This lever locks any one of five folding tools in a channel handle and is freed by a thumb on the handle's back. Datum: its 2.45 mm pin; x toward the tools' axle, y into the channel.

- Tool axle at (12, 5.2). Tangs have a 5.7 mm radius. Their lock notches are 2.6 mm wide at 4.55 mm from the axle, open 4° a side, and have their floor at 3.9 mm.
- Walls 13 mm apart inside, 15.4 mm outside, with slots matching the notch plus 0.05 mm a side. The back's outer face is at y = -2.1. The back is open from x = -19 on; from there to x = -7 the walls are cut down too, and stop a thumb pad 6.5° from locked.
- A leaf spring 2.6 mm wide pushes outward at (-9, 0), with about 17 N when locked and about 26 N when the tooth is lifted to the tangs' rim.
- Closed tools rest on it at y = 2.2, over the pin.
- A locked knife loads it with 1,530 N along x.
- Freed by 25 N or less, but not by pressing the handle on a flat surface.
- 400,000 a year, exposed to sweat.

1,530 N is too much to leave to a thin arm and a small pin. So the tooth runs the full 15.4 mm width, and its ends bear in the wall slots once 0.05 mm of play is gone. With a round 2.5 mm hole the pin and the arm would take the load first, as it leaves the pin only 0.025 mm a side. So the hole is 2.7 mm long along x, which gives 0.125 mm a side, and 2.5 mm along y.

The tooth tapers like the notch and wedges with its tip 4.55 mm from the axle. That is 1.15 mm inside the tang's rim and 0.65 mm clear of the notch's floor, so the flanks wedge before the tip can bottom.

The thumb pad's middle is 12.5 mm from the pin, so release takes 1.15 x 12.5 / 12 = 1.2 mm. The pad stands only about 0.7 mm proud of the back, and a flat surface can't push it far enough. The spring alone asks 17 x 9 / 12.5 = 12 N at first and 26 x 9 / 12.5 = 19 N as the tooth comes free; friction on the tooth adds to that, and has 6 N left of the 25 N at the end. Four shallow grooves give grip.

Tooth and pad are wider than the lug, and all three differ in height, which suits metal injection moulding in stainless 420. It is hardened to 50 HRC and the tooth's flanks are ground.

The part in FreeCAD (millimetres):

```python
"""Rocker."""

from math import radians, tan

import FreeCAD as App
import Part
from FreeCAD import Vector

LOCK_R = 4.55
TOOTH_W = 2.6
TOOTH_TAPER = 4


def flank(r):
    """Half the width of tooth and notch, at r from the axle."""
    return TOOTH_W / 2 + (r - LOCK_R) * tan(radians(TOOTH_TAPER))


SHEET = 1.2
WIDTH = 15.4
AXLE = (87.5, 0.9)
PIN = (75.5, -4.3)
PIN_HOLE = (2.7, 2.5)  # longer along x, so that the wings bear on the walls before the pin is loaded
NECK_W = 2.6
TOOTH_X, AXLE_Y = AXLE[0] - PIN[0], AXLE[1] - PIN[1]
TOOTH = [(TOOTH_X + side * flank(r), AXLE_Y - r) for side, r in ((1, 9), (1, LOCK_R), (-1, LOCK_R), (-1, 9))]
ROCKER_W = WIDTH - 2 * SHEET - 0.5
ROCKER_T = 0.9
ROCKER_BACK = -2.5
ROCKER_SLOPE = 1.2
THUMB_X, THUMB_L, THUMB_R, GROOVES, GROOVE_PITCH, GROOVE, GROOVE_DEPTH = -17.3, 9.6, 0.4, 4, 2.1, (8.4, 0.9), 0.25
LUG_R, ARM_TOP, LEVER_TOP, NUB, NUB_R = 2.2, -0.55, -1, (-9, -0.8), 0.8

X, Y, Z = Vector(1, 0, 0), Vector(0, 1, 0), Vector(0, 0, 1)


def prism(points, width):
    """Polygon in XY, extruded to the width, centred on z = 0."""
    corners = [Vector(x, y, -width / 2) for x, y in points]
    return Part.Face(Part.makePolygon(corners + corners[:1])).extrude(Z * width)


def slot(length, width, along, across, depth):
    """Slot with round ends, centred on the origin, extruded by the vector depth."""
    end, side, tip = along * ((length - width) / 2), across * (width / 2), along * (length / 2)
    outline = [
        Part.LineSegment(-end - side, end - side),
        Part.Arc(end - side, tip, end + side),
        Part.LineSegment(end + side, -end + side),
        Part.Arc(-end + side, -tip, -end - side),
    ]
    return Part.Face(Part.Wire([curve.toShape() for curve in outline])).extrude(depth)


slope = radians(ROCKER_SLOPE)
back = App.Placement(Vector(0, ROCKER_BACK, 0), App.Rotation(Z, ROCKER_SLOPE))
over = ROCKER_BACK - 2

under = [(x, ROCKER_BACK + ROCKER_T + x * tan(slope)) for x in (THUMB_X + THUMB_L, THUMB_X)]
thumb = [(THUMB_X, over), (THUMB_X + THUMB_L, over), *under]
rocker = prism(thumb, WIDTH)  # thumb pad
lever = [(THUMB_X + THUMB_L, over), (TOOTH_X, over), (TOOTH_X, ARM_TOP), (0, ARM_TOP), (0, LEVER_TOP), under[0]]
rocker = rocker.fuse(prism(lever, ROCKER_W))
rocker = rocker.fuse(prism(TOOTH, WIDTH))  # tooth and wings
for (x, y), r, width in ((0, 0), LUG_R, ROCKER_W), (NUB, NUB_R, NECK_W):  # lug for the pin, nub for the spring
    z = -width / 2
    left, right = Vector(x - r, y, z), Vector(x + r, y, z)
    sides = Part.makePolygon([right, Vector(x + r, over, z), Vector(x - r, over, z), left])
    top = Part.Arc(left, Vector(x, y + r, z), right).toShape()
    rocker = rocker.fuse(Part.Face(Part.Wire(sides.Edges + [top])).extrude(Z * width))

waste = Part.makeBox(60, 5, 2 * WIDTH, Vector(-30, -5, -WIDTH))
waste.Placement = back
rocker = rocker.cut(waste).removeSplitter()
edges = [
    e for e in rocker.Edges if e.CenterOfMass.y < ROCKER_BACK and abs(e.CenterOfMass.z) > ROCKER_W / 2 + 1
]
rocker = rocker.makeFillet(THUMB_R, edges)

grooves = Part.makeCompound(
    [
        slot(*GROOVE, Z, X, Y * GROOVE_DEPTH).translated(
            X * (THUMB_X + THUMB_L / 2 + (i - (GROOVES - 1) / 2) * GROOVE_PITCH)
        )
        for i in range(GROOVES)
    ]
)
grooves.Placement = back
rocker = rocker.cut(grooves)
rocker = rocker.cut(slot(*PIN_HOLE, X, Y, Z * (2 * WIDTH)).translated(Z * -WIDTH))

result = rocker
Part.show(result)
```
